To keep a brass piston off the hard anodised wall of a 10 mm air cylinder, a guide ring sits in a groove 1.6 mm wide with an 8.25 mm root. It must be fitted from the rear over a shoulder of 9 mm, slides at up to 500 mm/s in greased air at -10 to 60 °C, and carries 5.4 N sideways. Sealing is done by another ring; the need is 5,000 a year.

The ring must slide on a hard wall and open far enough to pass a 9 mm shoulder. PA6 does both, and injection moulding gives the gap without a cut.

The outside is 9.85 mm, so the piston has 0.075 mm of play each way. The inside is 8.25 mm and rests on the groove's root, so the ring adds no play of its own. The width of 1.4 mm leaves 0.2 mm in the groove. The load is light: 5.4 / (9.85 × 1.4) = 0.4 MPa.

The gap is 1 mm. It lets the ring spring over the shoulder, and it takes up the growth in length when nylon warms or draws moisture, so the ring does not jam in the bore. Air passes through the gap, which does no harm as the ring need not seal.

CAD program (build123d, mm):

```python
"""Wear ring."""

from build123d import *

WEAR_ROOT = 8.25
WEAR_W = 1.4
WEAR_OD = 9.85
WEAR_GAP = 1

with BuildPart() as ring:
    with BuildSketch():
        Circle(WEAR_OD / 2)
        Circle(WEAR_ROOT / 2, mode=Mode.SUBTRACT)
        Rectangle(WEAR_OD, WEAR_GAP, align=(Align.MAX, Align.CENTER), mode=Mode.SUBTRACT)
    extrude(amount=WEAR_W)

result = ring.part
```
